This piece closes the guide channel of a pipe cutter over its sliding bar, stops the bar at both ends of travel and houses a locking lever.

- Datum: screw axis x = 0 (outward is negative), frame's rear end y = 0.
- Channel: 20.1 mm wide, with ledges at x = -6.1 to lie on. The cheeks end at x = -20.
- Bar: flat top at x = -6. Its two shoulders, 2 mm high, stand 154.5 mm apart, and it must travel 100 mm. At the rear stop the front shoulder is at y = 55.5.
- Cross dowels of 4.008 mm, pressed in the cheeks, at (-11, 24) and (-11, 50.5).
- Lever: 8 mm wide, pivoting on the rear dowel. Its nose reaches through to the bar, as far as y = 43.5 when swung. Its tail must stop at x = -12 near y = 2.
- Tail spring: 5 mm across, at y = 7.5, lower end at x = -8.5.
- Stop blows up to 1.4 J. 4,000 a year.

The bar's shoulders and travel fix the length: 154.5 - 100 = 54.5 mm, from y = 1 to 55.5. The section is 20 x 12 mm, which fills the channel with 0.1 mm of play, rests on the ledges and leaves 0.1 mm above the bar.

Nothing here needs hardening, so it is free-cutting steel 11SMnPb30, sawn from flat bar and milled.

A slot 8.5 mm wide lets the lever through from y = 12.5 to 45.5. Behind it the slot is cut only down to x = -12. The bridge that remains is the tail's stop, and a 6 mm hole in it, 3.5 mm deep, seats the spring. The slot's corners have a radius of 2.6 mm, so an ordinary end mill cuts them.

Both dowel bores are 4.1 mm. The block lies on its ledges, and the dowels hold it there against the stop blows. That needs no tight fit, which would fight the frame's holes. The bores leave 2.85 mm of metal to the underside, which is thin but set by the dowels' place.

The part in CadQuery (millimetres):

```python
"""Filler block."""

import cadquery as cq

PLAY = 0.1  # of bar and block in the channel
DOWEL_D = 4
BAR_TOP = -6
BLOCK_W, BLOCK_H, BLOCK_REAR, BLOCK_FRONT = 20, 12, 1, 55.5
BLOCK_UNDER = BAR_TOP - PLAY
BLOCK_TOP = BLOCK_UNDER - BLOCK_H
PIVOT, FRONT_PIN = (-11, 24), (-11, 50.5)
BLOCK_BORE = DOWEL_D + 0.1  # the block lies on the frame's ledges, and its pins keep it there
SLOT_W, SLOT_Y, SLOT_R = 8.5, 45.5, 2.6
BRIDGE_X, BRIDGE_Y = -12, 12.5  # seat of the tail spring and stop of the lever
SEAT_Y = 7.5
SEAT_D = 6
SEAT_LOW = -8.5


def slab(x0, x1, y0, y1, width, radius=0):
    """A box about z = 0, with the corners that an end mill along X leaves."""
    box = (
        cq.Workplane("XY")
        .box(x1 - x0, y1 - y0, width)
        .translate(((x0 + x1) / 2, (y0 + y1) / 2, 0))
    )
    if radius:
        box = box.edges("|X").fillet(radius)
    return box


seat = (
    cq.Workplane("YZ", origin=(BRIDGE_X, SEAT_Y, 0))
    .circle(SEAT_D / 2)
    .extrude(SEAT_LOW - BRIDGE_X)
)
bores = (
    cq.Workplane("XY")
    .pushPoints([PIVOT, FRONT_PIN])
    .circle(BLOCK_BORE / 2)
    .extrude(BLOCK_W, both=True)
)

block = (
    slab(BLOCK_TOP, BLOCK_UNDER, BLOCK_REAR, BLOCK_FRONT, BLOCK_W)
    .cut(slab(BLOCK_TOP, BRIDGE_X, -SLOT_W, SLOT_Y, SLOT_W, SLOT_R))
    .cut(slab(BLOCK_TOP, BLOCK_UNDER, BRIDGE_Y, SLOT_Y, SLOT_W, SLOT_R))
    .cut(seat)
    .cut(bores)
)

result = block
```
